- Hangs a robot's spring balancer from its elbow axle and swings on it with every stroke.
- Datum: the axle's axis. The bearing is 60 × 95 × 46 mm, greased in service, and centred on the balancer's middle.
- A round cap with a 95 mm plug, 10 mm long, closes the eye on the outer side.
- The balancer's steel end plate has its flat face 68 mm from the axis, 160 mm across, with a central 30 mm spigot 7 mm high.
- Two M12 plugs in that plate must stay reachable. They lie 55 mm from the centre along the axle and 46 mm across it.
- The pull is up to 13.7 kN, straight through the end plate.
- The balancer must hang square to the axle.
- 400 pieces a year.

This eye becomes one piece with the steel end plate, so it has to be weldable. Cast steel is, and a sand casting gives the round eye running into a broad foot without machining from a block.

The foot is about 138 mm across the axle but only 66 mm along it, which leaves both plugs free. It is milled flat and has a 30 mm pilot hole for the plate's spigot. The eye is faced and bored only after the balancer tube is welded on, so that weld distortion cannot tilt it.

The bore is 95 mm and 58 mm deep from the outer face: 46 mm for the bearing, the rest for the cap. A shoulder remains behind the bearing. Beside it the wall is 16.5 mm thick, and 13.7 kN over both sides gives about 6 MPa. A nipple on the end opposite the foot feeds the grease.

The part in CadQuery (millimetres):

```python
"""Balancer head."""

import math
import cadquery as cq

BALANCER_Y = 272
DRAFT = 1.2
STOCK = 4
LEAD_IN = 0.8
TIGHT = 0.03
DRILL_POINT = 140


def point_of(d):
    return d / 2 / math.tan(math.radians(DRILL_POINT / 2))


HEAD_BEARING = (60, 95, 46)
CAP_SEAT = 307
HEAD_HALF = CAP_SEAT - BALANCER_Y
LID_FROM, LID_PILOT, HEAD_R = 68, (30, 7), 64

# The side view: the round head, with straight flanks up to the rounded ends of the foot
FOOT_X, FOOT_R = 62, 7
FOOT_Z = LID_FROM + STOCK - FOOT_R
lean = math.acos((HEAD_R - FOOT_R) / math.hypot(FOOT_X, FOOT_Z)) - math.atan2(FOOT_Z, FOOT_X)
c, s = math.cos(lean), math.sin(lean)

skin = (
    cq.Workplane("XZ")
    .moveTo(-HEAD_R * c, -HEAD_R * s)
    .threePointArc((0, -HEAD_R), (HEAD_R * c, -HEAD_R * s))
    .lineTo(FOOT_X + FOOT_R * c, FOOT_Z - FOOT_R * s)
    .tangentArcPoint((FOOT_X, FOOT_Z + FOOT_R), relative=False)
    .lineTo(-FOOT_X, FOOT_Z + FOOT_R)
    .tangentArcPoint((-FOOT_X - FOOT_R * c, FOOT_Z - FOOT_R * s), relative=False)
    .close()
    .extrude(HEAD_HALF - 2, both=True, taper=DRAFT)
    .faces("<Y or >Y")
    .edges()
    .fillet(3)
)
eye = cq.Workplane("XZ").circle(58).extrude(HEAD_HALF, both=True, taper=DRAFT)

# foot
foot = cq.Workplane("XY", origin=(0, 0, LID_FROM)).rect(170, 90).extrude(STOCK + 1)

# pilot hole
pilot_r, pilot_floor = LID_PILOT[0] / 2, LID_FROM - LID_PILOT[1] - 1
pilot_hole = (
    cq.Workplane("XZ")
    .polyline([
        (0, pilot_floor),
        (pilot_r, pilot_floor),
        (pilot_r, LID_FROM - LEAD_IN),
        (pilot_r + LEAD_IN, LID_FROM),
        (0, LID_FROM),
    ])
    .close()
    .revolve(360, (0, 0), (0, 1))
)

# bearing seat, and the cast opening behind it
seat_r, seat_floor = (HEAD_BEARING[1] - TIGHT) / 2, -HEAD_BEARING[2] / 2
flare = math.tan(math.radians(2))
bearing_seat = (
    cq.Workplane("XY")
    .polyline([
        (0, -HEAD_HALF),
        (42.5 + HEAD_HALF * flare, -HEAD_HALF),
        (42.5 - seat_floor * flare, seat_floor),
        (seat_r, seat_floor),
        (seat_r, HEAD_HALF - LEAD_IN),
        (seat_r + LEAD_IN, HEAD_HALF),
        (0, HEAD_HALF),
    ])
    .close()
    .revolve(360, (0, 0), (0, 1))
)

# The thread of a grease nipple (M6 x 1), and the hole from there through a wall
wall = HEAD_R - HEAD_BEARING[1] / 2
grease_way = (
    cq.Workplane("XZ")
    .polyline([
        (0, -HEAD_R - 1),
        (3, -HEAD_R - 1),
        (3, -HEAD_R + 7),
        (2.5, -HEAD_R + 7),
        (2.5, -HEAD_R + 9),
        (2, -HEAD_R + 9 + point_of(5) - point_of(4)),
        (2, -HEAD_R + wall + 1),
        (0, -HEAD_R + wall + 1),
    ])
    .close()
    .revolve(360, (0, 0), (0, 1))
)

result = (
    skin.union(eye)
    .cut(foot)
    .cut(bearing_seat)
    .cut(pilot_hole)
    .cut(grease_way)
)
```
